A knob on top of a mower sets the cutting height through gears inside its sealed body. This piece is the first gear and its shaft. Heights are from the lower face of the gears.

It meshes with an acetal idler of 48 teeth, module 2, 8 mm wide, 78 mm away, whose teeth taper to points over their top 2 mm. The piece comes down onto the idler with the upper body, and nobody can see the teeth meet.

The shaft turns in a plastic tube whose bore narrows from 16.8 mm at height 11 to 14.9 mm at 103. Above that, a greased 14 × 2 O-ring sits in a 17.8 mm gland. The knob rests at height 105.4, is held by a 2.9 mm screw, and must go on one way only. It turns by 288°, by hand, with 0.45 N m as a rule and 2 N m when forced. 20,000 a year.

A centre distance of 78 mm and 48 teeth of module 2 leave 30 teeth here. Gear and shaft are one moulding in acetal, which slides well on the tube and holds its size when damp. On the idler, which is acetal too, it would wear and squeak in steady running, but these gears turn only now and then, by hand.

The teeth run out in points over their lowest 2 mm, so they find their way in from above. That leaves 4 mm of full teeth in mesh. Forced with 2 N m they carry 67 N, or 67 / (4 × 2 × 0.36) = 23 MPa, about a third of what acetal bears.

The shaft tapers with the tube's bore and keeps 0.4 mm of play over its length; a 19 mm shoulder bears under the tube. It is cored from below to walls of about 2.5 mm, so it cools evenly and stays straight. Its top is led in by 0.35 mm, so the O-ring goes over without a cut.

The knob sits on a 9.2 mm square with one corner cut off, which allows one position only. The screw hole ends 2 mm above the core, so no water gets through.

The part in FreeCAD (millimetres):

```python
"""Pinion. The lower face of its gear, height 0 in the brief, lies at z = 135."""

import math
import FreeCAD as App
import Part
from FreeCAD import Vector

WALL = 3.0
DRAFT = 0.6  # degrees, on the shaft, its core and the square
RING_LEAD = 0.35, 1.0  # the lead-in of what is pushed into or over an O-ring: depth and length
SMALL_PILOT = 2.3
SPINE_Z = 238.0
MODULE = 2.0
PINION_TEETH = 30
GEAR_Z = 135.0
GEAR_W = 8.0
GEAR_LEAD = 2.0
DIAL_Z = SPINE_Z + 2.4
TUBE_END = 146.0


def slope(length, degrees=DRAFT):
    return length * math.tan(math.radians(degrees))


def polar(radius, degrees):
    return Vector(radius * math.cos(math.radians(degrees)), radius * math.sin(math.radians(degrees)), 0)


def peg(d, root, tip, draft=DRAFT):
    """A drafted boss or core, d across at its tip."""
    return Part.makeCone(d / 2 + slope(tip - root, draft), d / 2, tip - root, Vector(0, 0, root))


def led_peg(d, root, tip):
    """A drafted peg whose tip is led into an O-ring."""
    depth, length = RING_LEAD
    knee = d / 2 + slope(length)
    shaft = peg(2 * knee, root, tip - length)
    return shaft.fuse(Part.makeCone(knee, d / 2 - depth, length, Vector(0, 0, tip - length)))


def bore(d, mouth, end, lead=0.4):
    """A plain hole with a lead-in at its mouth."""
    hole = Part.makeCylinder(d / 2, mouth - end, Vector(0, 0, end))
    return hole.fuse(Part.makeCone(d / 2, d / 2 + lead, lead, Vector(0, 0, mouth - lead)))


def gear_outline(teeth, backlash=0.3, addendum=MODULE):
    """Involute spur gear, 20 degrees, with a tooth on +x."""
    pitch = MODULE * teeth / 2
    base, root, tip = pitch * math.cos(math.radians(20)), pitch - 1.25 * MODULE, pitch + addendum

    def involute(r):
        return math.tan(math.acos(base / r)) - math.acos(base / r)

    def half(r):
        return math.degrees((math.pi * MODULE - backlash) / 4 / pitch + involute(pitch) - involute(max(r, base)))

    edges = []
    for a in (k * 360 / teeth for k in range(teeth)):
        edges += [
            Part.Arc(*(polar(r, a - half(r)) for r in (root, pitch, tip))).toShape(),
            Part.LineSegment(polar(tip, a - half(tip)), polar(tip, a + half(tip))).toShape(),
            Part.Arc(*(polar(r, a + half(r)) for r in (tip, pitch, root))).toShape(),
            Part.LineSegment(polar(root, a + half(root)), polar(root, a + 360 / teeth - half(root))).toShape(),
        ]
    return Part.Wire(edges)


def pointed_gear(teeth, back, front):
    """Its teeth run out in points at its front, so that they find their way into mesh."""
    knee = front + GEAR_LEAD
    outlines = [gear_outline(teeth), gear_outline(teeth), gear_outline(teeth, 5.0, 0.5)]
    sections = [outline.translated(Vector(0, 0, z)) for outline, z in zip(outlines, (back, knee, front))]
    return Part.makeLoft(sections, True, True)


SQUARE_L = 7.0


def dial_square():
    """One corner is cut off, so that the dial goes on one way only."""
    drive = Part.makeCone(6.2, 6.2 - slope(SQUARE_L), SQUARE_L, Vector(0, 0, DIAL_Z))
    for angle, distance in ((0, 9.2 / 2), (45, 5), (90, 9.2 / 2), (180, 9.2 / 2), (270, 9.2 / 2)):
        flat = Part.makeBox(5, 20, 20, Vector(0, -10, -5))
        lean = App.Placement(Vector(distance, 0, DIAL_Z), App.Rotation(Vector(0, 1, 0), -DRAFT))
        turn = App.Placement(Vector(0, 0, 0), App.Rotation(Vector(0, 0, 1), angle))
        flat.Placement = turn * lean
        drive = drive.cut(flat)
    return drive


def make_pinion():
    """Its hollow shaft runs in the deck's tube, sealed by a greased O-ring, and carries the dial on a square."""
    pinion = pointed_gear(PINION_TEETH, GEAR_Z + GEAR_W, GEAR_Z)
    pinion = pinion.cut(peg(MODULE * PINION_TEETH - 10.6, GEAR_Z, GEAR_Z + GEAR_W - WALL, 1))
    pinion = pinion.fuse(peg(19, GEAR_Z + GEAR_W, TUBE_END))
    pinion = pinion.fuse(led_peg(14.45, TUBE_END, DIAL_Z))
    pinion = pinion.fuse(dial_square())
    pinion = pinion.cut(peg(9.4, GEAR_Z, DIAL_Z - 4.5))
    pinion = pinion.cut(bore(SMALL_PILOT, DIAL_Z + SQUARE_L, DIAL_Z - 2.5))
    return pinion.removeSplitter()


result = make_pinion()
Part.show(result)
```
